- Floor under the rear fuel tank of a 30 kg unmanned aircraft. It also ties four cross frames together.
- Datum: centreline, top of the floor, front face of the firewall; x forward, in mm.
- Firewall: 9 thick, behind x = 0. Spar frame: 6 thick, from x = 225. Both have slots 24.2 wide at 28 each side of the centreline.
- Two landing-gear frames, 12 thick, cross at x = 70 to 82 and 174 to 186. Both are open at floor level for 32 each side of the centreline, and solid outside that.
- The tank rests on two pads, 130 long and 12 wide, centred at x = 112.5 and 53 each side. A 25 wide strap goes round tank and floor.
- Load: 3.7 kg at 4.9 g in a hard landing, 178 N.
- Petrol may drip on it. 60 a year.

Four frames must end up square to each other, so the floor doubles as the assembly jig. Laser-cut plywood does that: tabs and notches come out in one cut, and varnish keeps petrol out.

It is 6 mm thick and 120 mm wide, just enough to carry the pads out to 59 mm. Two 24 mm tabs at each end pass right through the firewall and the spar frame. At each gear frame a 12.3 mm notch comes in from both edges and leaves a 64 mm waist, so floor and frame halve into each other.

Two windows, 60 × 60 and 44 × 60 mm, save weight. The strips beside them are 30 mm wide. Each carries 89 N spread along its pad over the 92 mm between the gear frames, which bends it to only about 4 MPa.

The model, in FreeCAD:

```python
"""Gear floor. Halved into the two main gear frames.

x = 0 lies 330 ahead of the firewall's front face, and z = 0 halfway through the plywood, 3 below the floor's top.
"""

import FreeCAD as App
import Part
from FreeCAD import Vector

GLUE = 0.15
FIREWALL = (-339, 9)
REAR_SPAR_FRAME = (-105, 6)
FLOOR_Z = 158
FLOOR_HALF = 60
TAB_W = 24
TAB_Y = 28
MAIN_GEAR_X = -202
MAIN_GEAR_FRAMES = [(MAIN_GEAR_X - 58, 12), (MAIN_GEAR_X + 46, 12)]
FLOOR_WAIST = 32


def plate(x, y, width, height, thickness):
    """A flat rectangular piece centred on (x, y), about its middle plane."""
    return Part.makeBox(width, height, thickness, Vector(x - width / 2, y - height / 2, -thickness / 2))


def pierced(flat, thickness, windows=()):
    """A plate with rounded windows (x, y, width, height)."""
    cutters = []
    for x, y, width, height in windows:
        window = plate(x, y, width, height, thickness)
        corners = [e for e in window.Edges if e.BoundBox.ZLength > thickness / 2]
        cutters.append(window.makeFillet(min(width, height, 90) * 0.3, corners))
    return flat.cut(cutters)


REAR_FLOOR = (FLOOR_Z, 6)


def floor_plate(aft, front, half, thickness):
    """A floor between two frames, with two tabs through each."""
    start, end = sum(aft) + 0.1, front[0] - 0.1
    floor = plate((start + end) / 2, 0, end - start, 2 * half, thickness)
    tabs = [
        plate((aft[0] + sum(front)) / 2, y, sum(front) - aft[0], TAB_W, thickness)
        for y in (-TAB_Y, TAB_Y)
    ]
    return floor.multiFuse(tabs).removeSplitter()


floor = floor_plate(FIREWALL, REAR_SPAR_FRAME, FLOOR_HALF, REAR_FLOOR[1])
slots = [
    plate(x + thickness / 2, side * (FLOOR_WAIST + 20), thickness + 2 * GLUE, 40, REAR_FLOOR[1])
    for x, thickness in MAIN_GEAR_FRAMES
    for side in (-1, 1)
]
floor = floor.cut(slots)

result = pierced(floor, REAR_FLOOR[1], windows=[(MAIN_GEAR_X, 0, 60, 60), (MAIN_GEAR_X - 96, 0, 44, 60)])
Part.show(result)
```
